Design the conductor that takes 100 A from the lower contact of an outdoor fuse cutout to the line clamp behind its insulator. Positions are from the insulator's axis and up from the hinge bracket's web, on which it lies.

- Bracket: 32 mm of flat web from 44 mm behind; cheeks 37 mm apart. Two M8 bolts at 9.5 mm before and behind; a 6 mm rubber stem at 56 mm in front.
- A plate clamps it from above, to 34 mm each way.
- Line clamp: M10 bolt with a 10 mm square neck, 70 mm behind; leads lie crosswise in it, 11 mm before and behind the bolt. The lead may pull 100 N.
- Contact: 36 mm wide, hung from a level face 62.5 mm up by two 4 mm rivets, 98.5 mm in front and 11 mm to each side. It is pushed rearward with 74 N, 21.5 mm up.
- Insulator: lowest shed 48 mm in radius, 37.5 mm up.
- Earthed band: 35 mm in radius, 202.5 mm up; at least 120 mm of air.
- 20,000 a year, outdoors.

The line clamp is low behind the insulator and the contact hangs high in front, so one strip runs under the insulator, up and forward again. It is stamped from 3 mm half-hard ETP copper, bent twice and tinned. No joint interrupts the current.

It is 32 mm wide on the web, to lie between the bracket's bends, and 36 mm higher up, to carry the full contact with 0.5 mm to each cheek. The smallest section is beside the square hole that keeps the clamp's bolt from turning: 21.5 x 3 = 64.5 mm², or 1.6 A/mm².

The riser leans forward, 81° from level, and so stays 32 mm from the lowest shed. The top is 147 mm from the earthed band, where 120 mm is asked.

An upward pull of the rear lead, 81 mm behind the axis, bends the strip at the plate's edge: 100 N x 47 mm / 48 mm³ = 98 MPa. The contact's push gives 74 N x 42.5 mm / 54 mm³ = 58 MPa at the top of the riser.

CAD program (CadQuery, mm):

```python
"""Lower terminal. u is forward from the insulator's axis, along -Y; z = 0 is 16.5 mm below the face of the web on which it lies."""

from math import cos, radians, sin
import cadquery as cq

SIDE = cq.Plane(origin=(0, 0, 0), xDir=(0, -1, 0), normal=(-1, 0, 0))

CLEAR = {5: 5.5, 8: 9, 12: 14}
NECK_HOLE = 10.5
BOLT_U = (-9.5, 9.5)
HINGE_U = 126
HINGE_T = 2.5
HINGE_FLOOR = 14
BUS_T = 3
BOTTOM_Z = HINGE_FLOOR + HINGE_T + BUS_T  # the top of the flat part on the web
STEM_U = 56
STEM_HOLE = 6.5
PAD_END = -89
CLAMP_U = -70
ROOF_Z, ROOF_W, LOWER_BUS_W = 82, 36, 32
RISER_U, RISER_TURN, ROOF_END = 72.5, 81, 106  # leans away from the sheds
RIVET_U = 98.5
RIVET_X = 11
RIVET_HOLE = 4.2
RISER_COS, RISER_SIN = cos(radians(RISER_TURN)), sin(radians(RISER_TURN))
RISER_L = (ROOF_Z - BOTTOM_Z - 3 * BUS_T * (1 - RISER_COS)) / RISER_SIN
ROOF_L = ROOF_END - RISER_U - 3 * BUS_T * RISER_SIN - RISER_L * RISER_COS


def bend(r):
    """The step in u and z along a bend of radius r."""
    return r * RISER_SIN, r * (1 - RISER_COS)


def back(r):
    du, dz = bend(r)
    return -du, -dz


SHOULDER = [(LOWER_BUS_W / 2, 9), (ROOF_W / 2, 13)]  # up the riser
SHOULDER_R = 3
RISER = cq.Plane(
    origin=(0, -(RISER_U + 1.5 * BUS_T * RISER_SIN), BOTTOM_Z + BUS_T - 1.5 * BUS_T * RISER_COS),
    xDir=(1, 0, 0),
    normal=(0, -RISER_SIN, -RISER_COS),
)

# The side section of the bent strip, along its top and back underneath
strip = (
    cq.Workplane(SIDE)
    .moveTo(PAD_END, BOTTOM_Z)
    .lineTo(RISER_U, BOTTOM_Z)
    .tangentArcPoint(bend(BUS_T))
    .polarLine(RISER_L, RISER_TURN)
    .tangentArcPoint(bend(2 * BUS_T))
    .line(ROOF_L, 0)
    .line(0, -BUS_T)
    .line(-ROOF_L, 0)
    .tangentArcPoint(back(BUS_T))
    .polarLine(-RISER_L, RISER_TURN)
    .tangentArcPoint(back(2 * BUS_T))
    .lineTo(PAD_END, BOTTOM_Z - BUS_T)
    .close()
    .extrude(ROOF_W / 2, both=True)
)

# The outline seen square to the riser
half = [(LOWER_BUS_W / 2, -ROOF_Z), *SHOULDER, (ROOF_W / 2, ROOF_Z)]
outline = (
    cq.Sketch()
    .polygon(half + [(-x, y) for x, y in reversed(half)] + half[:1])
    .vertices("not(<Y or >Y)")
    .fillet(SHOULDER_R)
)
blank = cq.Workplane(RISER).placeSketch(outline).extrude(2 * HINGE_U, both=True)

result = (
    strip.intersect(blank)
    .copyWorkplane(cq.Workplane("XY", origin=(0, 0, BOTTOM_Z)))
    .pushPoints([(0, -u) for u in BOLT_U])
    .hole(CLEAR[8], BUS_T)
    .pushPoints([(0, -STEM_U)])
    .hole(STEM_HOLE, BUS_T)
    .pushPoints([(0, -CLAMP_U)])
    .rect(NECK_HOLE, NECK_HOLE)
    .cutBlind(-BUS_T)  # holds the M10 line stud by its neck
    .copyWorkplane(cq.Workplane("XY", origin=(0, 0, ROOF_Z)))
    .pushPoints([(x, -RIVET_U) for x in (-RIVET_X, RIVET_X)])
    .hole(RIVET_HOLE, BUS_T)
)
```
